- Four of these hold a sprung cooling plate on each of ten chips; 80,000 are needed a year.
- Datum: top of the post that each screw seats on. The post is tapped M3 and 11 mm deep.
- The plate and the frame on it have 4.4 mm holes. The frame's upper face lies 6.1 mm above the datum.
- A coil spring stands on the frame around the screw: 10 mm outside, 6.4 mm inside, 18.1 mm free, 41.7 N/mm.
- Every spring must press with 175 N, whatever torque the fitter uses.
- Once a screw is home, its corner of the plate may not lift by more than 1 mm while the other screws are tightened.
- It is driven from above, and works in an insulating fluid boiling at 48 °C.

A shoulder that bottoms on the post takes the fitter's torque out of the spring force. The spring needs 4.2 mm of compression for 175 N, so it must be 13.9 mm long. Added to the frame's 6.1 mm, that puts the head 20 mm above the post.

The shoulder is 4 mm in diameter through the 4.4 mm holes. From 6.7 mm up it steps to 5.2 mm, which can't enter the frame, so a finished corner can lift only 0.6 mm. The step still clears the spring's bore by 0.6 mm a side. The 10 mm head covers the spring's full width and has a 2.5 mm hexagon socket.

The M3 end below the shoulder is 6 mm long. Its first 1 mm is a neck of 2.3 mm diameter, which lets the shoulder seat squarely; 175 N on its 4.2 mm² is 42 MPa. Tightening loads it far more: at a friction of 0.15, 0.5 N·m pulls it with about 0.87 kN, which with the twist makes 290 MPa. Class 70 stainless yields at 450 MPa, which the neck would reach near 0.8 N·m, so the driver must be set to 0.5 N·m.

At 80,000 a year it is cold headed from stainless 304 wire, its neck is turned, since heading can't form a groove, and its thread is rolled.

The model, in OpenSCAD:

```openscad
// Shoulder screw.

$fn = 96;
eps = 0.01;

BOSS_TOP = 20;
BOARD_T = 3.2;
BOARD_TOP = BOSS_TOP + BOARD_T;
POST_TOP = 11;
CHIP_TOP = 12;
INDIUM_T = 0.2;
BOILER_T = 2.9;
RETAINER_T = 2;
SHOULDER_D = 4;
SHOULDER_L = 20;
SHOULDER_HEAD = [10, 3];
SHOULDER_THREAD = 6;
SHOULDER_NECK = [2.3, 1];  // M3, with a neck so that the shoulder seats
SHOULDER_STEP = 5.2;
BOILER_TILT = 0.6;  // a step on the screws keeps the cooling plate (the boiler) from tilting while they are run down
BOILER_Z = BOARD_TOP + CHIP_TOP + INDIUM_T;
RETAINER_Z = BOILER_Z + BOILER_T;
BOILER_SPRING_FITTED_LENGTH = BOARD_TOP + POST_TOP + SHOULDER_L - RETAINER_Z - RETAINER_T;  // 175 N each

// A body of revolution about z, from [diameter, z] corners.
module turned(profile) {
    rotate_extrude()
        polygon([for (p = profile) [p[0] / 2, p[1]]]);
}

module socket_screw(profile, key) {
    top = profile[len(profile) - 1][1];
    depth = 0.55 * key;
    difference() {
        turned(profile);
        translate([0, 0, top - depth])
            cylinder(d = key / cos(30), h = depth + eps, $fn = 6);
    }
}

function shank(d, length) = [[0, -length], [0.78 * d, -length], [d, 0.12 * d - length]];

STEP_AT = SHOULDER_L - BOILER_SPRING_FITTED_LENGTH + BOILER_TILT;
SHOULDER_TOP = SHOULDER_L + SHOULDER_HEAD[1];
SHOULDER_KEY = 2.5;
SHOULDER = [
    [SHOULDER_D, 0], [SHOULDER_D, STEP_AT], [SHOULDER_STEP, STEP_AT], [SHOULDER_STEP, SHOULDER_L],
    [SHOULDER_HEAD[0], SHOULDER_L], [SHOULDER_HEAD[0], SHOULDER_TOP - 0.4],
    [SHOULDER_HEAD[0] - 0.8, SHOULDER_TOP], [0, SHOULDER_TOP]
];

neck = SHOULDER_NECK[0];
length = SHOULDER_NECK[1];

socket_screw(
    concat(shank(3, SHOULDER_THREAD), [[3, -length], [neck, -length], [neck, 0]], SHOULDER),
    SHOULDER_KEY
);
```
